We need the fixed inner race of a recirculating ball guide, 4,000 a year. A moving channel surrounds it: walls 12.5 to each side of the centre line, floor 3.5 below the plane of the balls. The seat it is bolted to lies 3.5 above that plane.

Balls are 2.5 mm. The loaded rows run at 12.25 to each side; end covers turn the balls round to come back at 7.75. Each cover has two M2 screws at ±3.8, with 3.7 mm spigots 0.8 long.

Along the length, from the middle: M4 screws from above at +16.3, -3.7 and -16.2; 3 mm dowels at +2.3 and -9.7, offset +3.5 and -3.5; a 7 mm bolt head must pass at +8.8. There is room for 41 mm between the covers. The guide carries 7.6 N·m in pitch, and about 15 for an instant at the stops, in dusty air. Our grinder dresses only straight-sided wheels.

Small balls under a pitching load mean high contact pressure, so the steel must be hard: 420 stainless, milled from flat bar, hardened to 55 HRC, then ground on its seat, dowel holes and raceways. It is 40 x 24 x 6.5 mm, which leaves 0.5 mm to the channel's walls and floor.

Each raceway is a gothic arch of R1.33 that meets the ball at 45 degrees, so two rows take load in every direction. The wheel can't be dressed to a curve, so short tangents follow the arch; their contact pressure has to be tested. A relief groove 1.1 mm wide clears the root. From 3 mm before each end the flanks fall away, by 0.08 mm before a steeper lead-in, so a ball takes up its load gradually.

The balls return through 2.8 mm holes, with 1.5 mm of steel left between hole and relief groove. The dowel holes are 3.02 mm, a slip fit, so the guide can be taken off.

The part in FreeCAD (millimetres):

```python
"""Guide block."""

import math
import FreeCAD as App
import Part
from FreeCAD import Vector

HEIGHT = 30
AXIS_Z, RACE_Z = 21.5, 8.5  # heights from the channel's outer face: a datum for the seat, and the plane of the balls
LEAD = 0.3  # lead-in chamfer
RAMP_ANGLE = 20  # lead-in for balls
SIDES = (-1, 1)
PITCH = {2: 0.4, 2.5: 0.45, 3: 0.5, 4: 0.7, 5: 0.8}
POINT_ANGLE = 140
BODY_H = 18
MOUNT_Z = HEIGHT - AXIS_Z
DECK_Z = MOUNT_Z - BODY_H
MOUNT_PITCH = 39
MOUNT_XS = [-17.5 - k * MOUNT_PITCH for k in range(3)]  # the first one's bolt head passes through the block; like the screws and dowels below, they count from 26.3 ahead of its middle
HEAD_BORE_D = 8
GUIDE_SCREW_XS = (-10, -30, -42.5)
DOWELS = ((-24, 3.5), (-36, -3.5))
DOWEL_SLIP = 3.02
CHANNEL_W = 25
FLOOR_T = 5
BALL_D, BALL_WAY_D, BALL_LEAD, TURN_R = 2.5, 2.8, 0.2, 2.25
GUIDE_GAP = 0.5
BLOCK_X, BLOCK_L, BLOCK_W = -26.3, 40, CHANNEL_W - 2 * GUIDE_GAP
BLOCK_LOW, BLOCK_HIGH = FLOOR_T + GUIDE_GAP - RACE_Z, AXIS_Z + DECK_Z - RACE_Z
RACE_Y = (CHANNEL_W - GUIDE_GAP) / 2
RETURN_Y = RACE_Y - 2 * TURN_R
ARCH_R, CONTACT_ANGLE = 1.33, 45
ARCH_SHIFT = (ARCH_R - BALL_D / 2) * math.cos(math.radians(CONTACT_ANGLE))  # of a flank's centre from the ball's, in y and in z
ROOT_W = 1.1
BLOCK_ROOT = 1.6
CROWN, CROWN_L = 0.08, 3  # the block's raceways fall away at both ends, so that a ball takes its load gradually
SPIGOT_SEAT_D = 3.8
SPIGOT_SEAT_L = 1
COVER_SCREW_Y = 3.8
COVER_SCREW_TAP = (5, 6.2)


def face_at(point, normal):
    return App.Placement(Vector(*point), App.Rotation(Vector(0, 0, 1), Vector(*normal))).toMatrix()


def tap_drill(size):
    return round(size - PITCH[size], 2)


def point_length(d):
    return d / 2 / math.tan(math.radians(POINT_ANGLE / 2))


def ramp_length(large, small):
    """Length of a lead-in between two diameters."""
    return (large - small) / 2 / math.tan(math.radians(RAMP_ANGLE))


def turned(*profile):
    """A solid of revolution about z, from (diameter, z) corners."""
    points = [Vector(d / 2, 0, z) for d, z in profile]
    face = Part.Face(Part.makePolygon(points + points[:1]))
    return face.revolve(Vector(0, 0, 0), Vector(0, 0, 1), 360)


def tapped(size, thread_depth, drill_depth):
    """Cutter for a blind tapped hole."""
    core = tap_drill(size)
    return turned((0, 0), (size, 0), (size, -thread_depth), (core, -thread_depth), (core, -drill_depth), (0, -drill_depth - point_length(core)))


def seat(d, depth, lead=LEAD):
    """Cutter for a flat-bottomed hole with a lead-in."""
    return turned((0, 0), (d + 2 * lead, 0), (d, -lead), (d, -depth), (0, -depth))


def countersink(d, lead=LEAD):
    """Cutter for the chamfer at a hole's mouth."""
    return turned((0, 0), (d + 2 * lead, 0), (0, -d / 2 - lead))


def block_flank():
    """(diameter, x) corners along a flank of the block's raceways: lead-in, crown, and the straight that carries."""
    d = 2 * ARCH_R
    mouth, crown = d + 2 * LEAD, d + 2 * CROWN
    half = [(d, BLOCK_L / 2 - CROWN_L), (crown, BLOCK_L / 2 - ramp_length(mouth, crown)), (mouth, BLOCK_L / 2)]
    return [(size, -x) for size, x in reversed(half)] + half


def raceway(flank, root, way):
    """Cutter about a ball row for a gothic arch and its relief groove, which lies toward way * y."""
    start, end = flank[0][1], flank[-1][1]
    low, high = [
        turned((0, start), *flank, (0, end)).transformed(face_at((0, -way * ARCH_SHIFT, s * ARCH_SHIFT), (1, 0, 0)))
        for s in SIDES
    ]
    groove = Part.makeBox(end - start, root, ROOT_W, Vector(start, min(0, way * root), -ROOT_W / 2))
    return low.common(high).fuse(groove).removeSplitter()


y = BLOCK_W / 2
section = [
    (-y + LEAD, BLOCK_LOW), (y - LEAD, BLOCK_LOW),
    (y, BLOCK_LOW + LEAD), (y, BLOCK_HIGH - LEAD),
    (y - LEAD, BLOCK_HIGH), (-y + LEAD, BLOCK_HIGH),
    (-y, BLOCK_HIGH - LEAD), (-y, BLOCK_LOW + LEAD),
]
points = [Vector(-BLOCK_L / 2, y, z) for y, z in section]
block = Part.Face(Part.makePolygon(points + points[:1])).extrude(Vector(BLOCK_L, 0, 0))

cutters = []
for s in SIDES:
    cutters.append(Part.makeCylinder(BALL_WAY_D / 2, BLOCK_L, Vector(-BLOCK_L / 2, s * RETURN_Y, 0), Vector(1, 0, 0)))
for s in SIDES:
    cutters.append(raceway(block_flank(), BLOCK_ROOT, -s).translated(Vector(0, s * RACE_Y, 0)))
for x in GUIDE_SCREW_XS:
    cutters.append(Part.makeCylinder(4 / 2, BLOCK_HIGH - BLOCK_LOW, Vector(x - BLOCK_X, 0, BLOCK_LOW)))
cutters.append(Part.makeCylinder(HEAD_BORE_D / 2, BLOCK_HIGH - BLOCK_LOW, Vector(MOUNT_XS[0] - BLOCK_X, 0, BLOCK_LOW)))
for x, y in DOWELS:
    cutters.append(seat(DOWEL_SLIP, BLOCK_HIGH - BLOCK_LOW).translated(Vector(x - BLOCK_X, y, BLOCK_HIGH)))
for end in SIDES:
    for s in SIDES:
        place = face_at((end * BLOCK_L / 2, s * COVER_SCREW_Y, 0), (end, 0, 0))
        cutters.append(tapped(2, *COVER_SCREW_TAP).transformed(place))
        cutters.append(seat(SPIGOT_SEAT_D, SPIGOT_SEAT_L, BALL_LEAD).transformed(place))
# Lead-ins take up the step between a cover's turn and its return hole
for end in SIDES:
    for s in SIDES:
        place = face_at((end * BLOCK_L / 2, s * RETURN_Y, 0), (end, 0, 0))
        cutters.append(countersink(BALL_WAY_D, BALL_LEAD).transformed(place))

for cutter in cutters:
    block = block.cut(cutter)

result = block
Part.show(result)
```
